- Keeps a long, thin return spring from buckling inside a stamp's leg.
- Heights count from the floor of its pocket in the stamp's foot; the pocket is 4.6 mm across and 2.7 mm deep.
- Spring: 4.2 mm outside, 3.2 mm inside, solid length 40 mm, up to 9.8 N. It must stand on this part, not on the foot.
- The leg slides down round the spring. Its open end moves from 42.7 to 2.7 mm, and the spring's upper seat inside it from 90 to 50 mm.
- The spring must never be without support between foot and leg.
- The spring is pushed on by hand at assembly.
- Two per stamp, 200,000 a year, indoors.

Two heights settle the length. The tip must stay inside the leg at rest, so above 42.7 mm, and must not reach the upper seat at the bottom, so below 50 mm. At 49 mm it overlaps the leg by 6.3 mm and keeps 1 mm free.

The shank is 2.8 mm thick, which leaves 0.2 mm a side in the spring. A head 4.4 mm across and 1 mm thick carries the end coil and sits in the pocket with 0.1 mm a side. The spring still has 49 mm at full stroke, 9 mm more than its solid length.

A headed pin from stainless wire needs no machining. The head takes 15.2 mm³, or 2.5 mm of wire; that is less than one diameter, so a single blow forms it. The tip has a 0.6 mm chamfer to lead the spring on.

The part in FreeCAD (millimetres):

```python
"""Spring guide. A pin on whose head the spring stands, in a pocket of the foot; its tip always reaches into the leg."""

import FreeCAD as App
import Part
from FreeCAD import Vector

GUIDE_D, GUIDE_L, GUIDE_HEAD_D, GUIDE_HEAD_T, GUIDE_CHAMFER = 2.8, 49, 4.4, 1, 0.6

head = Part.makeCylinder(GUIDE_HEAD_D / 2, GUIDE_HEAD_T)
pin = Part.makeCylinder(GUIDE_D / 2, GUIDE_L - GUIDE_CHAMFER)
tip = Part.makeCone(
    GUIDE_D / 2,
    GUIDE_D / 2 - GUIDE_CHAMFER,
    GUIDE_CHAMFER,
    Vector(0, 0, GUIDE_L - GUIDE_CHAMFER),
)

result = head.multiFuse([pin, tip]).removeSplitter()
Part.show(result)
```
